Please design the link between a sliding plate deck and the bracket on its ball carriage. The deck is 10 mm thick and 252 mm wide. Datum: the deck's top face, its centreline and its right-hand end, x outwards.

The deck's underside has a recess 5 mm deep, from x = −19.7 to 0 and 190.4 mm wide with 7 mm corners. Eight M3 screws come down through it at x = −11.5, y = ±29, ±49, ±69 and ±89. The bracket's flat face is at x = 35.5, with two M4 screws at y = ±15, z = −5. The carriage is centred at x = 53.

On the way the link passes a slot in a sheet cover, open from z = −11 to +2. It carries up to 150 N downwards, which may act 68 mm off the centreline (10 N·m of twist). Liquids drip on it and it is wiped with ethanol. One per machine, 150 machines a year.

The cover's slot is only 13 mm high, so the link cannot lie under the deck. I make it a stepped plate, 10 mm thick outside the deck and 5 mm in the recess. Its faces run flush with the deck's and clear the slot by 1 mm below and 2 mm above.

It is milled from 6061, 55 x 190 mm, and anodised against ethanol. Its 7 mm corners match the recess.

The step is the weakest place. 150 N at the carriage, 53 mm away, gives 7,950 / (190 x 5² / 6) = 10 MPa, far below yield.

The full width matters for the twist: the outer deck screws are 178 mm apart, so 10 N·m puts under 60 N on them. At the bracket the two M4 screws are only 30 mm apart. There the twist is 340 N at each, and half of the 150 N makes it 415 N at the one nearer the load, which the clamped faces must hold by friction. At a coefficient of 0.15 that takes 2.8 kN of clamping force per screw. A stainless M4 at 2 N·m gives about 2.5 kN and could slip, so these two must be class 8.8, zinc-plated against the drips and tightened to 3 N·m for about 3.7 kN. Their threads run into the plate's end, at half its thickness.

The part in OpenSCAD (millimetres):

```openscad
// Lower arm: the link between the deck and the bracket (SLIDER_X).
// z = 0 is the deck's top face and y = 0 its centreline, but x = 0 lies 245.5 inward of the deck's right-hand end.

$fn = 96;
eps = 0.01;

BOTH = [-1, 1];
PITCH = 0.7;  // ISO metric coarse, M4
DECK_T = 10;
DECK_X = [-304, 245.5];
SLIDER_X = [281, 291];

arm_half = 95;
arm_r = 7;
screw_x = 234;
screw_ys = [29, 49, 69, 89];

deck_screw_d = 3;
arm_screw_d = 4;
arm_screw_length = 12;
arm_screw_y = 15;
arm_screw_head_x = SLIDER_X[1] - 4.5;

// A plate between limits in x, that far to both sides in y, its upright edges rounded to r.
module plate(xs, half, zs, r) {
    translate([xs[0], -half, zs[0]])
        linear_extrude(zs[1] - zs[0])
            offset(r = r) offset(delta = -r)
                square([xs[1] - xs[0], 2 * half]);
}

// A cylinder between two heights.
module bore(d, zs) {
    translate([0, 0, zs[0]])
        cylinder(d = d, h = zs[1] - zs[0]);
}

// A blind tapped hole, with room under the tip.
module tap_for(d, length, pitch) {
    depth = length + 2 * pitch;
    bore(d, [-depth, 0]);
    bore(d - pitch, [-depth - 2 * pitch, 0]);
}

difference() {
    plate([screw_x - 8, SLIDER_X[0]], arm_half, [-DECK_T, 0], arm_r);

    // Step for the deck
    translate([0, -arm_half - eps, -DECK_T / 2])
        cube([DECK_X[1], 2 * (arm_half + eps), DECK_T / 2 + eps]);

    // Deck screws
    for (s = BOTH, y = screw_ys)
        translate([screw_x, s * y, 0])
            bore(deck_screw_d, [-DECK_T - eps, eps]);

    // Arm screws, from the bracket's side
    for (s = BOTH)
        translate([arm_screw_head_x, s * arm_screw_y, -DECK_T / 2])
            rotate([0, 90, 0])
                tap_for(arm_screw_d, arm_screw_length, PITCH);
}
```
